The frame round the code window of a sewing template.

- Datum: the middle of the template's sewing window, y to the rear, on the template's top face.
- Template: 5 mm laminate. Its code window is 26 x 20 mm with 2.5 mm corners, centred at y = 120, and must stay fully open.
- The window lies in a tongue 110 mm wide that begins at y = 96. A hinged lid surrounds the tongue with a gap of 0.5 mm and must open freely.
- Hinges begin 64 mm to either side of the middle.
- A raised sewing foot can pass 18 mm above the template.
- No load but handling; the template is slid in and out by hand many times a day.
- 300 a year.

Hands and work brush over the template all day, so the frame has to be thin, with nothing to catch on. It is laser-cut from 0.5 mm stainless 304 and glued down, which avoids screw heads. Sheet this thin would bend in a tumbler, so its edges are brushed.

The plate measures 100 x 36 mm, centred on the code window. That leaves 5 mm of tongue on each side and 6 mm in front, so the lid opens past it without touching. The hinges are 14 mm further out.

Its opening is 0.5 mm larger all round than the template's window: 27 x 21 mm with 3 mm corners. Nothing locates the plate in gluing, and with an opening of the window's own size, a plate that lies 0.3 mm off would cover the window's edge with a lip of 0.3 mm. This one may lie up to 0.5 mm off. The outer corners have a 2 mm radius. There are no screw holes: a glued plate needs none, and over the plain template they would only be pits that gather glue and lint.

The model, in CadQuery:

```python
"""Code plate."""

import cadquery as cq

NEST_T = 0.5
CODE_WINDOW = (26, 20, 120)
GLUE_PLAY = 0.5  # the plate may lie this far off


def oblong(w, h, r):
    return cq.Sketch().rect(w, h).vertices().fillet(r)


def opening():
    """The template's code window, larger all round by the play for gluing."""
    w, h, _ = CODE_WINDOW
    return oblong(w + 2 * GLUE_PLAY, h + 2 * GLUE_PLAY, 2.5 + GLUE_PLAY)


y = CODE_WINDOW[2]
plate = (
    cq.Workplane("XY", origin=(0, y, 0))
    .placeSketch(oblong(100, 36, 2))
    .extrude(NEST_T)
)
window = (
    cq.Workplane("XY", origin=(0, y, 0))
    .placeSketch(opening())
    .extrude(NEST_T)
)

result = plate.cut(window)
```
